- Holds a vertical thruster beside a plastic cross plate, at each corner of an underwater vehicle: 40 a year. One shape should fit all corners.
- Datum: the thruster's axis, at the middle of its two fixing threads.
- Thruster: a flat 43.5 to one side of the axis, with M6 threads 53 above and below the datum. The body is 89 across.
- Cross plate: its face lies 101 from the axis, square to that flat. Two M6 bolts, 40 above and below, stand 20 off the axis towards the flat.
- The duct, 178 across, begins 64 above the datum.
- The thruster's cable plug, 18 across, stands out on the flat's side, 73 below the datum.
- Load: 265 N along the axis, either way, and the propeller's torque of 2.7 N m about it.
- A zinc anode needs an M5 thread and metal contact with the thruster.
- Sea water.

Two faces at right angles call for a simple angle: 5 mm 316 sheet, laser-cut and bent once with a 5 mm inside radius. The foot, 42 wide, folds back towards the thruster, so the bolts stand only 20 mm off the line of thrust.

The web is 124 high and so ends 2 mm below the duct and 2 mm above the plug. A 70 mm window turns its end into two arms, each 27 mm high.

The thrust acts 46 mm from the web's middle. Over bolts 106 apart, 265 N pushes the arms sideways with 115 N. The worst place is in the curve of the window's corners, 46 mm from the bolts. Each arm is 32 mm high there, and that gives 40 MPa, plus 7 MPa from the thrust itself. The propeller's torque, shared by the two arms, adds 10 MPa, which makes 57 MPa in all.

The 5 mm thickness also gives the anode's M5 thread six turns. Everything is symmetrical about mid-height, so turning the bracket over makes the other hand.

CAD program (build123d, mm):

```python
"""Lift bracket."""

from collections import namedtuple
from functools import cache
from build123d import *

SIDES = (-1, 1)
PITCH = {3: 0.5, 4: 0.7, 5: 0.8, 6: 1.0, 8: 1.25, 12: 1.5, 24: 1.5}  # M12 and M24 are fine threads
CLEAR = {3: 3.4, 4: 4.5, 5: 5.5, 6: 6.6, 8: 9.0}  # ISO 273, medium
Drilled = namedtuple("Drilled", "at along d depth tap tap_depth sink ream", defaults=(0, 0, 0, False))


def tapped(at, along, size, length, through=False):
    """A tapped hole; a blind one is drilled two pitches past its thread."""
    return Drilled(at, along, round(size - PITCH[size], 2), length + (4 if through else 2) * PITCH[size], size, length + 2 * PITCH[size] * through)


PORT_X = 255
PORT_Y = 228
PLATE_T = 20
MAIN_Y = 117
PAD_X = 43.5
PAD_ZS = (53, 159)
BRACKET_T, BRACKET_EDGE, BRACKET_FOOT, BRACKET_BOLT_X, BRACKET_BOLT_Z = 5, 9, 42, 275, 40
PAD_SPAN = PAD_ZS[1] - PAD_ZS[0]
LIFT_ANODE_Y = 29
LIFT_ANODE_HOLE = [tapped((0, LIFT_ANODE_Y, 0), (1, 0, 0), 5, BRACKET_T, True)]


def outline(corners):
    """A sketch through corners (x, y, chamfer, radius)."""
    with BuildSketch() as sketch:
        with BuildLine():
            Polyline([c[:2] for c in corners], close=True)
        make_face()
        for x, y, *ease in corners:
            if ease:
                corner = sketch.vertices().sort_by_distance((x, y, 0))[0]
                chamfer(corner, ease[0]) if ease[0] else fillet(corner, ease[1])
    return sketch.sketch


def drill(holes):
    """Cuts holes with their drill points, threads and countersinks."""
    tools = []
    for hole in holes:
        r, mouth = hole.d / 2, max(hole.d, hole.tap, hole.sink) / 2
        steps = [(mouth, hole.tap_depth), (r, hole.tap_depth)] if hole.tap else [(mouth, 0), (r, mouth - r)] if hole.sink else []
        shape = outline([(0, 0), *([] if hole.sink else [(mouth, 0)]), *steps, (r, hole.depth), (0, hole.depth + 0.6 * r)])
        tools.append(Plane(hole.at, z_dir=hole.along) * Solid.revolve((Plane.XZ * shape).face(), 360, Axis.Z))
    add(tools, mode=Mode.SUBTRACT)


def angle_section(leg_x, leg_y, t):
    """A bent angle with its outer corner on the origin and an inside radius of one thickness."""
    return outline([(0, 0, 0, 2 * t), (leg_x, 0), (leg_x, t), (t, t, 0, t), (t, leg_y), (0, leg_y)])


BRACKET_H, BRACKET_REACH = PAD_SPAN + 2 * BRACKET_EDGE, PORT_Y - MAIN_Y - PLATE_T / 2
BRACKET_X = PORT_X + PAD_X + BRACKET_T


@cache
def make_lift_bracket():
    """An angle: the foot along x lies on a cross plate, the web along y carries a vertical thruster.

    The origin is the bend's outer corner at mid-height; the datum on the thruster's axis lies at x = 48.5, y = 101, z = 0, and the axis runs along z.
    """
    with BuildPart() as part:
        extrude(angle_section(BRACKET_FOOT, BRACKET_REACH + 12, BRACKET_T), BRACKET_H / 2, both=True)
        fillet(part.edges().filter_by(Axis.X).group_by(Axis.Y)[-1] + part.edges().filter_by(Axis.Y).group_by(Axis.X)[-1], 6)
        with BuildSketch(Plane.YZ):
            with Locations([(BRACKET_REACH, e * PAD_SPAN / 2) for e in SIDES]):
                Circle(CLEAR[6] / 2)
            with Locations((BRACKET_REACH + 12, 0)):
                RectangleRounded(130, PAD_SPAN - 36, 20)
        with BuildSketch(Plane.ZX):
            with Locations([(e * BRACKET_BOLT_Z, BRACKET_X - BRACKET_BOLT_X) for e in SIDES]):
                Circle(CLEAR[6] / 2)
        extrude(amount=BRACKET_T, mode=Mode.SUBTRACT)
        drill(LIFT_ANODE_HOLE)
    return part.part


result = make_lift_bracket()
```
